The hinged cover of an electrical box needs a link on each side that stops it at 100 degrees and adds friction on the way. Positions are from the hinge axis, along the box and up, with the cover shut.
- Cover end: a 5 mm pin at (102.5, 0), which swings with the cover.
- Box end: a fixed 10 mm spigot at (147.5, -15). Disc springs there press the link between two 20 mm faces with about 240 N.
- The link must stop the cover at 100 degrees and leave it free to shut fully.
- With the cover shut, a moving lever's edge comes as near as 219 from the pin on the link's line, which it crosses at 53 degrees.
- Load: a 50 N push at the cover's edge, 500 mm from the hinge. The links pull 72.4 mm from the hinge, so together they take 345 N. One alone should survive that.
- Indoor air; two per box, 4,000 a year.

Pin and spigot are 47.4 mm apart with the cover shut and 201.9 at 100 degrees, so the link needs a long slot that slides over the spigot. It is a flat strip of 2.5 mm DC01, laser cut and zinc plated.

The slot is 10.3 mm wide. Its outer end meets the spigot at exactly 100 degrees and is the cover's stop. Its inner end leaves 5 mm free when the cover is shut, so the slot never holds the cover up.

The strip is 20 mm wide, the same as the faces that rub on it, and leaves 4.85 mm on each side of the slot and 5 beyond its end. If one stay took the whole push, that end would bend most: 345 x 15 / 8 = 650 N mm, and 650 / 10.4 mm³ = 62 MPa, so mild sheet is enough.

The round end finishes 212 mm from the pin and clears the moving lever by almost 4 mm. The pin's hole is 5.2 mm.

The part in OpenSCAD (millimetres):

```openscad
// Stay. The origin is in the middle of the pin's hole, and x runs along the link toward the spigot.

$fn = 96;
eps = 0.01;

STRAP = 2.5;
HINGE_Z = 123;
HINGE_R = 2.5;
COVER_OPEN = 100;
// along the box and up, from its lower edge at the hinge end; the hinge axis is at (-2.5, 123) there
STAY_PIN = [100, 123];
STAY_STUD = [145, 108];
STAY_W = 20;
STAY_PIN_D = 5;
SPIGOT_D = 10;

function turn(v, a) = [v.x * cos(a) - v.y * sin(a), v.x * sin(a) + v.y * cos(a)];

HINGE = [-HINGE_R, HINGE_Z];
STAY_SHUT = norm(STAY_STUD - STAY_PIN);
STAY_OPEN = norm(STAY_STUD - HINGE - turn(STAY_PIN - HINGE, COVER_OPEN));

// clearances on diameter: the pin in its hole; the spigot across the slot
PLAY = 0.2;
RUNNING = 0.3;

// slot along x, with its end arcs centred at x1 and x2
module slot(x1, x2, d, h) {
    hull()
        for (x = [x1, x2])
            translate([x, 0, 0])
                cylinder(d = d, h = h, center = true);
}

module stay() {
    start = STAY_SHUT - SPIGOT_D;
    end = STAY_OPEN + SPIGOT_D / 2;  // the slot's end stops the open cover
    slot_w = SPIGOT_D + RUNNING;

    difference() {
        slot(0, STAY_OPEN, STAY_W, STRAP);
        slot(start + slot_w / 2, end - slot_w / 2, slot_w, STRAP + 2 * eps);
        cylinder(d = STAY_PIN_D + PLAY, h = STRAP + 2 * eps, center = true);
    }
}

stay();
```
